- Keeps eighteen servo leads in order above a circuit board inside a robot's body, so that moving legs don't drag them over the components.
- Each lead is a flat ribbon of three 1.2 mm cores. They run fore and aft in six groups of three, one group a leg, right under the upper deck.
- Heights from the lower deck's top face: board's upper face at 4.6 mm, tallest component beneath at 10 mm, upper deck at 22 mm.
- The board is 47 mm wide, on the body's centre line. Posts beside it leave 61 mm.
- Both decks are 3 mm sheet; the lower one may be pierced.
- The leads must go in from above while the upper deck is off.
- Load: light tugs from the leads. Two a year.

A bridge does this: two legs beside the board and a beam over it, routed from 3 mm MDF. It is 59 mm wide, 1 mm clear of the posts on each side, and its 48 mm opening passes the 47 mm board. The opening is 16 mm high, well above the 10 mm components.

Three ribbons standing on edge side by side measure 3 x 1.2 = 3.6 mm each way. So the top edge has six notches 3.6 mm wide and deep, one for each leg, at 7.5 mm pitch. They are open upward for laying in the leads, and the upper deck shuts them. The 6 mm beam keeps 2.4 mm under each notch, enough for light tugs.

The comb is 22 mm high, so the decks trap it. A 3 mm tab under each leg stops it sliding, and it needs no screws.

The model, in FreeCAD:

```python
"""Lead comb. Stands over the board, shut in between the plates.

Drawn lying flat: y is the height over the lower deck's top face, and z the sheet's thickness.
"""

import math
import FreeCAD as App
import Part
from FreeCAD import Vector

SHEET = 3
TAB = 3
LEAD_IN = 0.3
CORNER_R = 0.6  # inside corners and their reliefs, for a 1 mm router cutter
SPACER_H = 22
END_HIP_X = 40
END_HIP_Y = 65
MID_HIP_X = 45
END_LOBE_ANGLE = 45
COMB_W = 59
COMB_LEG = 5.5
COMB_BAR = 6
NOTCH, NOTCH_PITCH = 3.6, 7.5  # each is filled by one leg's three leads, and shut by the top plate
COMB_TAB_X = (COMB_W - COMB_LEG) / 2
LEGS = {
    "front right": (END_HIP_X, -END_HIP_Y, -END_LOBE_ANGLE, -25, -25, 54, None),
    "middle right": (MID_HIP_X, 0, 0, 0, 2, 86, 11),
    "rear right": (END_HIP_X, END_HIP_Y, END_LOBE_ANGLE, 25, 32, 30, None),
    "front left": (-END_HIP_X, -END_HIP_Y, 180 + END_LOBE_ANGLE, 205, 205, 87, 1),
    "middle left": (-MID_HIP_X, 0, 180, 180, 184.5, 30.5, None),
    "rear left": (-END_HIP_X, END_HIP_Y, 180 - END_LOBE_ANGLE, 155, 160, 58.5, None),
}
RELIEF = CORNER_R / math.sqrt(2)


def tab(x):
    """Edges of a tab that hangs from y = 0 and points to -y, with a lead-in and a relief at each root."""
    left, right = x - TAB / 2, x + TAB / 2
    tongue = Part.makePolygon([
        Vector(left, -2 * RELIEF, 0),
        Vector(left, LEAD_IN - SHEET, 0),
        Vector(left + LEAD_IN, -SHEET, 0),
        Vector(right - LEAD_IN, -SHEET, 0),
        Vector(right, LEAD_IN - SHEET, 0),
        Vector(right, -2 * RELIEF, 0),
    ])
    left_root = Part.Arc(
        Vector(left - 2 * RELIEF, 0, 0), Vector(left, 0, 0), Vector(left, -2 * RELIEF, 0)
    ).toShape()
    right_root = Part.Arc(
        Vector(right, -2 * RELIEF, 0), Vector(right, 0, 0), Vector(right + 2 * RELIEF, 0, 0)
    ).toShape()
    return [left_root] + tongue.Edges + [right_root]


def rounded_block(width, height, x, y):
    """Centred on x and y, as thick as the sheet, with its upright edges rounded."""
    block = Part.makeBox(width, height, SHEET, Vector(x - width / 2, y - height / 2, 0))
    return block.makeFillet(CORNER_R, [e for e in block.Edges if e.BoundBox.ZLength > SHEET / 2])


tab_end = COMB_TAB_X + TAB / 2 + 2 * RELIEF
tab_start = COMB_TAB_X - TAB / 2 - 2 * RELIEF
between = Part.makePolygon([Vector(-tab_start, 0, 0), Vector(tab_start, 0, 0)])
around = Part.makePolygon([
    Vector(tab_end, 0, 0),
    Vector(COMB_W / 2, 0, 0),
    Vector(COMB_W / 2, SPACER_H, 0),
    Vector(-COMB_W / 2, SPACER_H, 0),
    Vector(-COMB_W / 2, 0, 0),
    Vector(-tab_end, 0, 0),
])
outline = Part.Wire(tab(-COMB_TAB_X) + between.Edges + tab(COMB_TAB_X) + around.Edges)
comb = Part.Face(outline).extrude(Vector(0, 0, SHEET))

openings = [rounded_block(COMB_W - 2 * COMB_LEG, 2 * (SPACER_H - COMB_BAR), 0, 0)]
for i in range(len(LEGS)):
    x = (i - (len(LEGS) - 1) / 2) * NOTCH_PITCH
    openings.append(rounded_block(NOTCH, 2 * NOTCH, x, SPACER_H))
comb = comb.cut(openings).removeSplitter()

result = comb
Part.show(result)
```
